- The sliding lower half of a telescoping artificial shin; the stroke is 40 mm.
- Datum: its lower end, z = 0. An ankle clamp for 30 mm tube grips z 0 to 47.
- Two plastic guide rings of 30.08 mm bore run on the outside.
- A screw nut, 16 mm in diameter and 20 mm long, with a 22 × 2 mm flange on top, stands with its foot at z = 45. It brings 1000 N downwards and must be replaceable.
- From above, a drive housing of 24.5 mm diameter reaches down to z = 69.5; its shoulder meets the tube's top at z = 201.
- Two keys, 5.97 mm wide, stand at the sides and reach in to a radius of 13.5 mm. They and their screws occupy z 117.5 to 186.5 over the stroke.
- A 5 × 1.5 mm magnet sits at z = 196 on one side.
- Bending 109 N m fore and aft, at every step. Rain and dust.
- 100 needed yearly.

Bending sets the material. With 29.97 mm outside and 25 mm inside, 109 N m gives 109,000 × 15 / 20,400 = 80 MPa, which 7075-T6 carries at low mass. The tube is turned from bar and anodised for the sliding rings.

It is bored from both ends and leaves a web with a 16 mm hole. The nut's flange lands on the web at z = 63, so the wearer's weight presses it home. An M4 cross hole at z = 54, just above the ankle clamp, takes a set screw that pins the nut and lets it be changed.

Two keyways, 6.05 mm wide and 70 mm long, are milled at the sides, where fore-and-aft bending is least. They are 1.6 mm deep and leave 0.9 mm of wall. The magnet's pocket is 5.1 mm wide and 1.8 mm deep, so the magnet lies below the surface.

The part in build123d (millimetres):

```python
"""Inner tube."""

import math
from build123d import *

def sin(degrees):
    return math.sin(math.radians(degrees))


def cos(degrees):
    return math.cos(math.radians(degrees))


def tan(degrees):
    return math.tan(math.radians(degrees))


STROKE = 40
TUBE_D = 30
TUBE_L, TUBE_BORE, WEB_Z = 201, 25, 45
NUT_D = 16
NUT_L = 20
NUT_FLANGE = 2
NUT_Z = 45
PIN_Z = 54
NUT_PIN = (4, 8)
MAGNET, MAGNET_Z, MAGNET_SEAT, KEYWAY_FLOOR = (5, 1.5), 196, 13.2, 13.4
OVERLAP = 128  # retracted
RETRACTED_Z = OVERLAP - TUBE_L
KEY_Z = 59
KEY_W = 6
KEY_ANGLES = (90, 270)
KEY_SCREWS = [(0, -13.5), (0, 13.5)]


def outline(steps, plane=Plane.XY):
    """A closed outline. A step is a corner (u, v), with a third number for its radius (negative: a chamfer), or the radius of an arc between its neighbours (positive: bulging to the left)."""
    with BuildSketch(plane) as sketch:
        with BuildLine():
            here, radius = steps[0][:2], None
            for step in [*steps[1:], steps[0]]:
                if isinstance(step, tuple):
                    RadiusArc(here, step[:2], radius) if radius else Line(here, step[:2])
                    here, radius = step[:2], None
                else:
                    radius = step
        make_face()
        for u, v, size in (s for s in steps if isinstance(s, tuple) and len(s) == 3):
            corner = sketch.vertices().sort_by_distance((u, v, 0))[0]
            fillet(corner, size) if size > 0 else chamfer(corner, -size)
    return sketch.sketch


def half_section(steps):
    """Half of a turned piece's section: radius and height."""
    return outline(steps, Plane.XZ)


def facing(point, way):
    """A place at this point whose z axis points that way."""
    return Location(Plane(origin=point, z_dir=way))


def radial(angle, r, z):
    return facing((r * cos(angle), r * sin(angle), z), (cos(angle), sin(angle), 0))


UP = (Align.CENTER, Align.CENTER, Align.MIN)


def inner_tube_section():
    r, bore, floor = TUBE_D / 2 - 0.015, TUBE_BORE / 2, NUT_Z + NUT_L - NUT_FLANGE
    return half_section([(bore, 0, -0.5), (r, 0, -0.5), (r, TUBE_L, -0.8), (bore, TUBE_L, -0.5), (bore, floor), (NUT_D / 2, floor),
                         (NUT_D / 2, WEB_Z + (TUBE_BORE - NUT_D) / 2 / tan(70)), (bore, WEB_Z)])


def key_plan(length, width, plane):
    with BuildSketch(plane) as plan:
        SlotOverall(length, width, rotation=90)
    return plan.sketch


def side_plane(angle, r, z):
    """Looks outward at this angle, with its y axis up."""
    return Plane((r * cos(angle), r * sin(angle), z), x_dir=(-sin(angle), cos(angle), 0), z_dir=(cos(angle), sin(angle), 0))


KEYWAY_L, KEYWAY_W, KEYWAY_Z = 2 * KEY_SCREWS[1][1] + STROKE + 3, KEY_W + 0.05, KEY_Z - RETRACTED_Z + STROKE / 2  # the screws' tips run in it too

with BuildPart() as tube:
    revolve(inner_tube_section(), Axis.Z)
    for angle in KEY_ANGLES:
        extrude(key_plan(KEYWAY_L, KEYWAY_W, side_plane(angle, KEYWAY_FLOOR, KEYWAY_Z)), 5, mode=Mode.SUBTRACT)
    with Locations(radial(90, 0, PIN_Z)):
        Cylinder(NUT_PIN[0] / 2, TUBE_D, align=UP, mode=Mode.SUBTRACT)
    with Locations(radial(90, MAGNET_SEAT, MAGNET_Z)):
        Cylinder(MAGNET[0] / 2 + 0.05, 5, align=UP, mode=Mode.SUBTRACT)

result = tube.part
```
